- Two of these close the back of a cabinet, meeting at its centre line; test leads enter through them. 2,000 a year.
- Datum: centre line at mid-height, in the plane of the posts' rear faces.
- Post: outer corner at x 436, radius 19 mm; 3.2 mm rivets at x 408, z ±100, ±300, ±500.
- Pan rims: 2.5 mm proud of the posts, starting at z ±525; rivets at x 30 and 220, z ±533; an M6 screw at x 408, z ±533.
- Four shelves: undersides at z -517, -267, -17 and 233. Their rear edges stay 36 mm from the back.
- Leads: one M32 gland hole (32.5 mm) is wanted above each shelf, with a place to tie the leads down.
- The back also braces the frame against leaning sideways.

Four shelves need four entries, two in each half. If the holes sit at z 375 and -125, turning the second half over puts its holes at -375 and 125. One shape then gives an entry 142 mm above the underside of every shelf.

The sheet is 0.8 mm DC01, laser cut, folded and powder coated. So wide a back would drum and bow, so each half has a 20 mm flange at the centre seam. Riveted together, the flanges make an upright stiffener and still leave 16 mm to the shelves. Four 6.6 mm holes in the flange, level with the entries in either position, take cable ties.

Top and bottom edges rise 2.5 mm on 15° ramps and lap the rims by 15 mm. The flange stops 15 mm short of the rims, with bend reliefs at its ends. Rivet holes of 4 mm leave play for squaring the frame.

The model, in CadQuery:

```python
"""Back half."""

from math import radians, tan
import cadquery as cq

HALF_W = 436
CORNER_R = 19
FLAT_X = HALF_W - CORNER_R
M6_CLEAR = 6.6
M6_COARSE = 7
RIVET_HOLE, RIVET_CLEAR = 3.5, 4  # blind rivets ISO 15979, 3.2, before coating: at the tail and under the head
DOOR_H = 1045
GAP = 2.5
HALF_OPENING = DOOR_H / 2 + GAP
PAN_T = 1.2
RIM_STEP = PAN_T + 0.1  # the long rims lap over the wings of the short ones
SCREW_IN, SCREW_EDGE = 28, 8
SCREW_X = HALF_W - SCREW_IN
PANEL_T, LAP = 0.8, 15
JOGGLE = 15  # degrees: a ramp that the brake can form in place of a sharp step
RIVET_Z = range(-500, 501, 200)
LAP_Z = HALF_OPENING + SCREW_EDGE
SEAM_D, SEAM_RIVET, RIM_RIVET_X = 20, 12, (30, 220)  # back halves
ENTRY_D, ENTRY_X, ENTRY_Z = 32.5, 60, (375, -125)  # gland hole M32


def bends(*levels):
    """Filter for the bend edges of the panel at the given heights in y."""
    return lambda e: abs(e.Center().z) < HALF_OPENING and any(abs(e.Center().y - y) < 1e-3 for y in levels)


def panel(length, step, post_lines, rim_rivets):
    """Sheet that faces +y; its ends are joggled to lap over the rims."""
    crest, edge = HALF_OPENING - 0.5, HALF_OPENING + LAP
    root = crest - step / tan(radians(JOGGLE))
    miter = PANEL_T * tan(radians(JOGGLE / 2))
    upper = [(step, edge), (step, crest), (0, root)]
    front = [(step + PANEL_T, edge), (step + PANEL_T, crest - miter), (PANEL_T, root - miter)]
    section = upper + [(y, -z) for y, z in reversed(upper)] + [(y, -z) for y, z in front] + front[::-1]
    return (
        cq.Workplane("YZ")
        .polyline(section)
        .close()
        .extrude(length)
        # inside radii are the sheet thickness
        .edges("|X")
        .filter(bends(step, PANEL_T))
        .fillet(PANEL_T)
        .edges("|X")
        .filter(bends(0, step + PANEL_T))
        .fillet(2 * PANEL_T)
        .copyWorkplane(cq.Workplane("XZ"))
        .pushPoints([(x, z) for x in post_lines for z in RIVET_Z])
        .hole(RIVET_CLEAR)
        .pushPoints([(x, z) for x in rim_rivets for z in (LAP_Z, -LAP_Z)])
        .hole(RIVET_CLEAR)
        .pushPoints([(x, z) for x in post_lines for z in (LAP_Z, -LAP_Z)])
        .hole(M6_COARSE)
    )


reach = HALF_OPENING - LAP

# flange at the centre seam
flange = (
    cq.Workplane("XY")
    .polyline([(SEAM_D, PANEL_T), (0, PANEL_T), (0, -SEAM_D), (PANEL_T, -SEAM_D), (PANEL_T, 0), (SEAM_D, 0)])
    .close()
    .extrude(reach, both=True)
    .edges(cq.selectors.NearestToPointSelector((0, PANEL_T, 0)))
    .fillet(2 * PANEL_T)
    .edges(cq.selectors.NearestToPointSelector((PANEL_T, 0, 0)))
    .fillet(PANEL_T)
)

result = (
    panel(FLAT_X, RIM_STEP + PAN_T, (SCREW_X,), RIM_RIVET_X)
    .cut(cq.Workplane("XY").box(4 * PANEL_T, 2 * PANEL_T, 2 * reach))
    .union(flange)
    .copyWorkplane(cq.Workplane("XZ"))
    .pushPoints([(0, reach + PANEL_T), (0, -reach - PANEL_T)])  # bend reliefs
    .slot2D(8 * PANEL_T, 2 * PANEL_T)
    .cutBlind(-PANEL_T)
    .pushPoints([(ENTRY_X, z) for z in ENTRY_Z])
    .hole(ENTRY_D)
    .copyWorkplane(cq.Workplane("YZ", origin=(PANEL_T, 0, 0)))
    .pushPoints([(-SEAM_RIVET, z) for z in RIVET_Z])
    .hole(RIVET_HOLE)
    .pushPoints([(-SEAM_RIVET, s * z) for s in (1, -1) for z in ENTRY_Z])  # ties grip the test leads here
    .hole(M6_CLEAR)
)
```
